- Job: one of the two feet on which the welded pedestal of a palletizing robot stands, and by which it is anchored to a concrete floor.
- Datum: the outer face of the pedestal's side wall, and the middle of that wall's length.
- Side wall: 10 mm thick, 1,300 mm long, welded on top.
- Front and rear walls: 10 mm thick, outer faces 660 mm either side of the middle. They run past the side wall's outer face by 30 mm and are welded on too.
- Anchors: M20 resin studs with nut and 37 mm washer, reached from outside the pedestal.
- Worst load, when the robot runs into its end stops: about 3.5 kN of pull and 9 kN of shear on an anchor, with three anchors a foot.
- Room: up to 160 mm outward of the side wall, and 875 mm either way from the middle.
- Bottling hall, wet floor.
- 600 a year.

The foot has to pass anchor forces into a thin wall and give the welds a flat seat. A plain S235 plate does both. It is laser-cut with its holes, its edges are broken 0.3 mm so that paint holds, and it is painted with the weldment.

It measures 230 x 1,560 mm and carries all three wall joints. Three 22 mm holes stand 55 mm outside the side wall, at the middle and 560 mm either way. The 37 mm washer then clears the wall by 36 mm, which leaves room for the weld and a socket.

Thickness follows from the pull: 3.5 kN at 55 mm is 193 Nm. Spread over some 110 mm of plate 20 mm thick, that is about 26 MPa. The shear of 9 kN presses on the hole with 9,000 / (20 x 20) = 23 MPa. Both are low for this steel, so the foot stays stiff without ribs.

The part in CadQuery (millimetres):

```python
"""Pedestal foot. The origin is the middle of its underside, with x outward, y along the side wall and z up; the side wall's outer face stands at x = -25."""

import cadquery as cq

EDGE_BREAK = 0.3
CLEARANCE = {3: 3.4, 4: 4.5, 5: 5.5, 6: 6.6, 8: 9, 10: 11, 12: 13.5, 16: 17.5, 20: 22, 24: 26}

FOOT_PLATE = (230, 1560, 4)  # length, width, corner
FOOT_THICKNESS = 20
ANCHOR_HOLES = [(30, y) for y in (-560, 0, 560)]

length, width, corner = FOOT_PLATE

result = (
    cq.Workplane("XY")
    .box(length, width, FOOT_THICKNESS, centered=(True, True, False))
    .edges("|Z")
    .fillet(corner)
    .faces("|Z")
    .edges()
    .chamfer(EDGE_BREAK)
    .faces(">Z")
    .workplane(origin=(0, 0, FOOT_THICKNESS))
    .pushPoints(ANCHOR_HOLES)
    .hole(CLEARANCE[20])
)
```
